- Elbow of a six-axis welding arm: holds the drives of joints 3 and 4 and the wire feeder. 120 a year.
- Datum: joint 3's axis is y; x ahead, z up.
- Joint 3: reducer face y −42, body 108 x 26, twelve M5 on 123. Motor face y 30, pilot 70, four M6 on 90.
- Joint 4, along x at z 196: reducer face x 212, body 116 x 32, twelve M5 on 131. Bearing 72 x 9 from x 70. Motor, 60 frame, parallel at y 120; belt between, adjustable by ±2, behind a cover at x 44.
- Feeder, 8 kg: z 90, four M8 at x −100 and 10, y ±30.
- Cable guide: z 278, two M5 at x 176, y ±18. Harness fitting M25 at x 118, z 96.
- Stop pads, 16 across, meet it at radius 92, y −69, 3° past joint 3's travel. From upper arm upright and forearm level, the travel is 85° down and 90° up; in that pose the pads' faces are at x ±20, z −92.
- Peaks: 610 N m at joint 3, 215 at joint 4.
- Grease inside, spatter outside; IP65.

Two crossing axes, a belt drive and a feeder seat in one sealed body call for a casting. Joint 2 lifts this piece, so it is A356 aluminium, sand-cast and parted at y = 0.

Each reducer sits in a round barrel. Joint 3's is 148 across and joint 4's 156, which leaves about 10 mm of metal outside the M5 threads. A web joins the barrels. Its middle is hollowed from both sides to 16 mm, where the harness fitting goes through.

Two cores form the gear room and the passage along joint 4. Joint 3's reducer seat and motor pilot are bored in one set-up, so they share an axis. The belt room is milled from the rear. The joint 4 motor goes into a pocket open to the side, where four M5 threads take a sliding plate.

Bosses for the stop pads are long in the direction of impact. Two plug threads fill and vent joint 3's grease. Machined faces carry about 3 mm of casting stock; on the belt cover's face, draft takes it from 5 mm at the parting to 1.7 mm at the motor's end.

The part in FreeCAD (millimetres):

```python
"""Elbow housing."""

import math
import FreeCAD as App
import Part
from FreeCAD import Vector

PLATE_8 = 7.94
PITCH = {3: 0.5, 4: 0.7, 5: 0.8, 6: 1, 8: 1.25}
TAP_DRILL = {3: 2.5, 4: 3.3, 5: 4.2, 6: 5, 8: 6.8}
GLAND = 25
STOCK, DRAFT = 3, 0.02  # on cast faces that are machined; a little over 1 degree
LEAD_IN, BLEND = 0.5, 8
GRIP = 0.02
PROUD = 0.3  # a clamped bearing ring stands out of its seat by more than its width may lack
MOTOR_GROOVE = (2, 1.2)
GREASE = 8
J4_UP = 196
J3_RANGE = (-85, 90)
OVERRUN = 3
J3_STOP = (92, -69)
LUG_HALF = 12
STOP_D = 16
PAD_H = 8
ZERO = 4  # each axis has a pair of holes that a gauge's pins enter only at zero
BARREL_R, J3_SEAT_Y, J3_MOTOR_Y, BARREL_OUT = 74, -42, 30, 68
J4_R = 78
J4_REAR = 44
J4_SEAT_X = 212
J4_MOTOR_X = 80
J4_MOTOR_Y = 120
J4_BEARING_X = 70
FEEDER_PAD_Z, FEEDER_PAD = 90, [(x, y) for x in (-100, 10) for y in (-30, 30)]
MOTOR_80 = dict(pilot=70, pcd=90, screw=6)
MOTOR_ANGLES = (45, 135, 225, 315)
TWELVE = range(15, 360, 30)
J3_GEAR = dict(body=108, back=26, pcd=123, screw=5, angles=TWELVE)
J4_GEAR = dict(body=116, back=32, pcd=131, screw=5, angles=TWELVE, bore=64)
CENTRE = [(0, 0)]


def spot(axis, level, u=0, v=0):
    """The point at that level along an axis; u and v are the two other coordinates, in their order."""
    return Vector(*{"X": (level, u, v), "Y": (u, level, v), "Z": (u, v, level)}[axis[-1]])


def sign(side):
    return -1 if side[0] == "-" else 1


def down(side, level, depth):
    """The place along the axis at that depth under a face that looks to that side."""
    return level - sign(side) * depth


def ring(pcd, angles, centre=(0, 0)):
    return [(centre[0] + pcd / 2 * math.cos(math.radians(a)), centre[1] + pcd / 2 * math.sin(math.radians(a))) for a in angles]


def moved(points, centre):
    return [(u + centre[0], v + centre[1]) for u, v in points]


def oblong(u0, u1, v0, v1, r):
    return [(u0 + r, v0 + r, r), (u1 - r, v0 + r, r), (u1 - r, v1 - r, r), (u0 + r, v1 - r, r)]


def outline(axis, level, circles, inset=0):
    """The wire stretched anticlockwise round circles (u, v, radius; negative for a hollow), drawn in by inset."""
    circles = [(u, v, r - inset) for u, v, r in circles]
    if len(circles) == 1:
        u, v, r = circles[0]
        return Part.Wire([Part.makeCircle(r, spot(axis, level, u, v), spot(axis, 1))])
    pairs = list(zip(circles, circles[1:] + circles[:1]))
    ways = [math.atan2(b[1] - a[1], b[0] - a[0]) + math.asin((a[2] - b[2]) / math.hypot(b[0] - a[0], b[1] - a[1])) for a, b in pairs]

    def rim(circle, way):
        u, v, r = circle
        return spot(axis, level, u + r * math.sin(way), v - r * math.cos(way))

    edges = []
    for k, (a, b) in enumerate(pairs):
        turn = (ways[k] - ways[k - 1]) % math.tau - (math.tau if a[2] < 0 else 0)
        if a[2]:
            edges.append(Part.Arc(rim(a, ways[k - 1]), rim(a, ways[k - 1] + turn / 2), rim(a, ways[k])).toShape())
        edges.append(Part.LineSegment(rim(a, ways[k]), rim(b, ways[k])).toShape())
    return Part.Wire(edges)


def prism(axis, circles, a, b):
    return Part.Face(outline(axis, a, circles)).extrude(spot(axis, b - a))


def slab(axis, circles, levels):
    """An outline with draft and chamfers: levels are (place along the axis, inset)."""
    return Part.makeLoft([outline(axis, t, circles, inset) for t, inset in levels], True, True)


def corners(points):
    return [(u, v, 0) for u, v in points]


def rod(axis, d, a, b, centre=(0, 0)):
    return Part.makeCylinder(d / 2, abs(b - a), spot(axis, min(a, b), *centre), spot(axis, 1))


def turned(axis, profile, centre=(0, 0)):
    """A profile of (radius, place along the axis), revolved."""
    u, v = centre
    points = [spot(axis, t, u + r, v) for r, t in profile]
    return Part.Face(Part.makePolygon(points + points[:1])).revolve(spot(axis, 0, u, v), spot(axis, 1), 360)


def drilled(side, level, at, d, depth, above=0):
    return [rod(side, d, down(side, level, -above), down(side, level, depth), p) for p in at]


def blind(side, level, at, d, depth):
    """A drilled hole that ends in the drill's point."""
    r, top = d / 2, down(side, level, -1)
    profile = [(0, top), (r, top), (r, down(side, level, depth)), (0, down(side, level, depth + 0.6 * r))]
    return [turned(side, profile, p) for p in at]


def tapped(side, level, at, d, depth):
    r, core, end = d / 2, TAP_DRILL[d] / 2, depth + 2 * PITCH[d]
    top, floor = down(side, level, -0.5), down(side, level, depth)
    profile = [(0, top), (r, top), (r, floor), (core, floor), (core, down(side, level, end)), (0, down(side, level, end + 0.6 * core))]
    return [turned(side, profile, p) for p in at]


def recess(side, level, d, depth, at=CENTRE, above=0):
    return drilled(side, level, at, d, depth, above)


def seat(side, level, d, depth, at=CENTRE):
    """An H7 bore with a lead-in."""
    r, floor = d / 2, down(side, level, depth)
    profile = [(0, level), (r + LEAD_IN, level), (r, down(side, level, LEAD_IN)), (r, floor), (0, floor)]
    return [turned(side, profile, p) for p in at]


def line_bored(side, near, far, d, at=CENTRE):
    """An H7 bore through a far wall, cut in one set-up with the seat before it; its lead-in is on the other side."""
    other = ("+" if sign(side) < 0 else "-") + side[-1]
    floor = down(other, far, LEAD_IN)
    lead_in = [(0, far), (d / 2 + LEAD_IN, far), (d / 2, floor), (0, floor)]
    return [drilled(side, near, at, d, abs(far - near) + STOCK + 1), [turned(other, lead_in, p) for p in at]]


def faced(side, level, circles, above=STOCK + 2):
    return [prism(side, circles, down(side, level, -above), level)]


def pocket(side, level, circles, depth):
    return [prism(side, circles, level, down(side, level, depth))]


def motor_groove(side, level, m, at=CENTRE):
    """The room for the O-ring that keeps the grease in behind a motor's flange."""
    return recess(side, level, m["pilot"] + 2 * MOTOR_GROOVE[0], MOTOR_GROOVE[1], at)


def grease_port(side, level, at, wall):
    """A fine thread through the wall, for a taper plug."""
    return drilled(side, level, at, GREASE, wall)


def stock_on(level):
    """What to cut from a casting's +X end to leave the stock for a face at that level, drafted both ways from the parting."""
    ridge, eaves = STOCK + 1, STOCK + 1 - 200 * DRAFT
    points = [(ridge, 0), (eaves, -200), (30, -200), (30, 200), (eaves, 200)]
    return prism("Z", corners(moved(points, (level, 0))), -900, 900)


def stop_boss(centre, radius, lug, way, r):
    """The outline of a boss that the pad of the upper arm's lug meets when the lug is OVERRUN past that angle; it is long that way, for strength."""
    first = lug + way * (OVERRUN + math.degrees(math.asin((LUG_HALF + PAD_H + r) / radius)))
    return [(*p, r) for p in ring(2 * radius, (first, first + way * math.degrees(r / radius)), centre)]


J4_AT, J4_MOTOR_AT = (0, J4_UP), (J4_MOTOR_Y, J4_UP)
ELBOW_WEB = [(10, -6, 62), (112, 24, 28), (178, 130, 26), (170, 180, 20), (76, 180, 16), (40, 112, -19), (-104, 82, 11), (-104, 66, 11), (-90, 18, -26)]
ELBOW_CHIN = [(92, 14, 14), (112, 24, 30), (180, 128, 27), (174, 190, 24), (96, 190, 14), (62, 80, 14)]
ELBOW_HOLLOW = [(110, 32, 12), (172, 116, 9), (92, 116, 9), (70, 76, 9)]
J4_BELT_CASE = [(*J4_AT, 60), (*J4_MOTOR_AT, 46)]
J4_BELT_ROOM = [(*J4_AT, 44), (*J4_MOTOR_AT, 31)]
REAR_PLATE_SCREWS = ring(104, (90, 150, 210, 270), J4_AT) + ring(77, (80, 0, -80), J4_MOTOR_AT)
J4_BEARING, J4_RETAINER_D, J4_RETAINER_SCREWS = (55, 72, 9), 87, ring(80, MOTOR_ANGLES)  # 6811
J4_PLATE_X, J4_PLATE_SCREWS = J4_MOTOR_X - PLATE_8, [(u, s * v) for u, v in ((-14, 39), (12, 36.5)) for s in (-1, 1)]
ELBOW_GREASE = [grease_port("-Z", -BARREL_R - 1, [(0, -1)], 20), grease_port("-X", -BARREL_R - 1, [(-1, 0)], 20)]  # filled from below; the rear one vents it with the forearm down
J4_RETAINER_TAPS = [tapped("-X", J4_BEARING_X + PROUD, moved(J4_RETAINER_SCREWS, J4_AT), 3, 7)]
ELBOW_ZEROS = [blind("-X", -BARREL_R - 0.3, [(-30, 0)], ZERO, 8), blind("-Y", -J4_R, [(J4_SEAT_X - 12, J4_UP)], ZERO, 8)]
J3_BOSSES = [stop_boss((0, 0), J3_STOP[0], -90 - end, way, 11) for end, way in zip(J3_RANGE, (1, -1))]
SPLITTER_AT = (118, 96)
CLAMP_SCREWS = [(176, -18), (176, 18)]
ELBOW_FEATURES = [
    faced("-Y", J3_SEAT_Y, [(0, 0, BARREL_R + 1.5)]),
    seat("-Y", J3_SEAT_Y, J3_GEAR["body"], J3_GEAR["back"] + 2),
    tapped("-Y", J3_SEAT_Y, ring(J3_GEAR["pcd"], J3_GEAR["angles"]), J3_GEAR["screw"], 14),
    recess("+Y", BARREL_OUT, 108, BARREL_OUT - J3_MOTOR_Y, above=2),
    motor_groove("+Y", J3_MOTOR_Y, MOTOR_80),
    *line_bored("-Y", 9, J3_MOTOR_Y - MOTOR_GROOVE[1], MOTOR_80["pilot"]),
    tapped("+Y", J3_MOTOR_Y, ring(MOTOR_80["pcd"], MOTOR_ANGLES), MOTOR_80["screw"], 14),
    drilled("+Y", 8, [SPLITTER_AT], GLAND, 16),
    faced("+X", J4_SEAT_X, [(*J4_AT, J4_R + 3)]),
    seat("+X", J4_SEAT_X, J4_GEAR["body"], J4_GEAR["back"] + 2, [J4_AT]),
    tapped("+X", J4_SEAT_X, ring(J4_GEAR["pcd"], J4_GEAR["angles"], J4_AT), J4_GEAR["screw"], 14),
    pocket("+Y", J4_MOTOR_Y + 46, oblong(J4_PLATE_X, J4_MOTOR_X + 20, J4_UP - 62, J4_UP + 62, 9), 82),
    faced("-X", J4_REAR, [(u, v, r + 3) for u, v, r in J4_BELT_CASE]),
    pocket("-X", J4_REAR, J4_BELT_ROOM, J4_BEARING_X - J4_REAR - 2),
    recess("-X", J4_BEARING_X - 2, J4_RETAINER_D + 1, 2 + PROUD, [J4_AT]),
    seat("-X", J4_BEARING_X + PROUD, J4_BEARING[1] - GRIP, J4_BEARING[2] - PROUD, [J4_AT]),
    recess("-X", J4_BEARING_X + J4_BEARING[2], J4_GEAR["bore"] + 3, 10, [J4_AT]),  # lets the wave generator through
    recess("-X", J4_BEARING_X - 2, 54, J4_PLATE_X - J4_BEARING_X + 2, [J4_MOTOR_AT]),
    tapped("-X", J4_REAR, REAR_PLATE_SCREWS, 4, 10),
    tapped("+X", J4_PLATE_X, moved(J4_PLATE_SCREWS, J4_MOTOR_AT), 5, 9),
    faced("+Z", FEEDER_PAD_Z, oblong(-125, 24, -52, 52, 8)),
    tapped("+Z", FEEDER_PAD_Z, FEEDER_PAD, 8, 16),
    faced("+Z", J4_UP + J4_R + 4, oblong(150, 202, -40, 40, 8)),
    tapped("+Z", J4_UP + J4_R + 4, CLAMP_SCREWS, 5, 10),
]


def elbow_casting():
    cast = slab("Y", ELBOW_WEB, [(-40, 5), (-36, 1), (0, 0), (38, 1), (42, 5)])
    chin = slab("Y", ELBOW_CHIN, [(-58, 12), (-54, 6), (-44, 1.2), (0, 0), (48, 1.2), (58, 6), (62, 12)])
    cast = cast.fuse(chin).removeSplitter()
    for s in (-1, 1):
        cast = cast.cut(slab("Y", ELBOW_HOLLOW, [(s * 8, 3), (s * 11, 0), (s * 64, -2)]))
    barrel = turned("Y", [(0, J3_SEAT_Y - STOCK), (BARREL_R, J3_SEAT_Y - STOCK), (BARREL_R + 1, 0), (BARREL_R, BARREL_OUT - 4), (BARREL_R - 4, BARREL_OUT), (0, BARREL_OUT)])
    cast = cast.fuse(barrel).removeSplitter()
    # where the web meets the barrel's side; the barrel's own ridge is at y = 0
    joint = [
        e for e in cast.Edges
        if abs(e.CenterOfMass.y) > 0.1 and all(0.05 < math.hypot(v.X, v.Z) - BARREL_R < 1.01 for v in e.Vertexes)
    ]
    cast = cast.makeFillet(BLEND / 2, joint)
    j4_barrel = turned("X", [(0, J4_MOTOR_X - 8), (56, J4_MOTOR_X - 9), (64, J4_MOTOR_X + 2), (70, 120), (J4_R, 156), (J4_R, J4_SEAT_X + 6), (0, J4_SEAT_X + 6)], J4_AT)
    cast = cast.fuse(j4_barrel).removeSplitter()
    cast = cast.cut(stock_on(J4_SEAT_X))
    pad = slab("Y", oblong(156, 196, J4_UP + 50, J4_UP + J4_R + 4 + STOCK, 5), [(-30, 1), (0, 0), (30, 1)])  # pad for the cable clamp
    cast = cast.fuse(pad).removeSplitter()
    cast = cast.fuse(j4_belt_case()).removeSplitter()
    for boss in J3_BOSSES:
        cast = cast.fuse(slab("Y", boss, [(J3_STOP[1] - STOP_D / 2, 0.2), (0, -1.2), (20, -0.8), (24, 3)])).removeSplitter()
    return cast


def j4_belt_case():
    case = prism("X", J4_BELT_CASE, J4_REAR - 6, J4_MOTOR_X + 6)
    stock = [(y, STOCK + 2 - abs(y) * DRAFT) for y in (-70, 0, 170)]
    return case.common(prism("Z", corners([(J4_MOTOR_X + s, y) for y, s in stock] + [(J4_REAR - s, y) for y, s in stock[::-1]]), 0, 300))


def elbow_cores():
    j3 = turned("Y", [(0, -80), (48, -80), (50, -42), (51, -12), (57, -6), (57, 4), (51, 10), (35, 10), (32, 13), (32, J3_MOTOR_Y + STOCK), (51, J3_MOTOR_Y + STOCK), (49.5, BARREL_OUT + 30), (0, BARREL_OUT + 30)])
    j4 = turned("X", [(0, 6), (32, 14), (32, 86), (50, 90), (56, 120), (60, 160), (54, 172), (54, J4_SEAT_X + 45), (0, J4_SEAT_X + 56)], J4_AT)
    return [j3, j4]


def make_elbow():
    elbow = elbow_casting().cut(elbow_cores())
    for tools in ELBOW_FEATURES + J4_RETAINER_TAPS + ELBOW_GREASE + ELBOW_ZEROS:
        elbow = elbow.cut(tools)
    return elbow.removeSplitter()


result = make_elbow()
Part.show(result)
```
